- This block moves a rack drive sideways to set the play between pinion and rack, and to free the teeth for removal.
- Datum: the drive plate's edge in its normal place, level with the pinion's axis, on the carriage's top face.
- Drive plate: 20 mm thick; it slides 2 mm away from the block and 8 mm toward it. Its edge has an M8 thread 14 mm to one side of the axis, 10 mm up.
- Carriage: two M8 threads, 20 mm from the datum, 30 mm to either side.
- Screws at hand: M8 × 45, worked with a spanner from the far side.
- Load: the drive's friction, about 100 N. Other bolts clamp it afterwards.
- Play must be settable to about 0.02 mm.
- 20 a year.

Fine setting needs a push and a pull that can be locked against each other. One block carries both, sawn from bright 20 mm square bar in S235, then drilled and blackened. The forces are slight, so the bar is sized by its holes.

At 20 mm high it is level with the drive plate, and both screws run at mid-height, 10 mm up. One hole is tapped M8: its screw pushes the plate toward the rack. The other, 28 mm away, is a plain 9 mm hole: its screw runs into the plate and draws it back. One turn moves the plate 1.25 mm. The teeth's flanks lean at about 21°, so the play changes by 2 × tan 21° = 0.77 of that, and 0.02 mm of play is about 7.5°, which a spanner can do.

The block is 80 mm long and held by two upright screws 60 mm apart, outside the setting screws. Its face stands 10 mm from the plate, so 2 mm is left when the drive is fully back.

The model, in build123d:

```python
"""Adjuster. One screw pushes the drive plate toward the rack, the other draws it back.

The origin is the middle of the block's underside, 20 mm from the datum; x points away from the drive plate."""

from build123d import *

CLEAR = {5: 5.5, 6: 6.6, 8: 9, 10: 11, 12: 13.5}
DRIVE_PLATE_T = 20
ADJUSTER_W = 20
ADJUSTER_L = 80
ADJUSTER_SCREW_GAP = 60
PUSH_OFF = 14
UP = (Align.CENTER, Align.CENTER, Align.MIN)
RIGHT = (1, 0, 0)


def facing(at, way):
    """A place whose z points that way: out of a hole, or from a screw's tip to its head."""
    return Plane(at, z_dir=way).location


with BuildPart() as block:
    Box(ADJUSTER_W, ADJUSTER_L, DRIVE_PLATE_T, align=UP)
    with GridLocations(0, ADJUSTER_SCREW_GAP, 1, 2):
        Hole(CLEAR[8] / 2)
    for y, d in ((-PUSH_OFF, 8), (PUSH_OFF, CLEAR[8])):
        with Locations(facing((0, y, DRIVE_PLATE_T / 2), RIGHT)):
            Hole(d / 2)

result = block.part
```
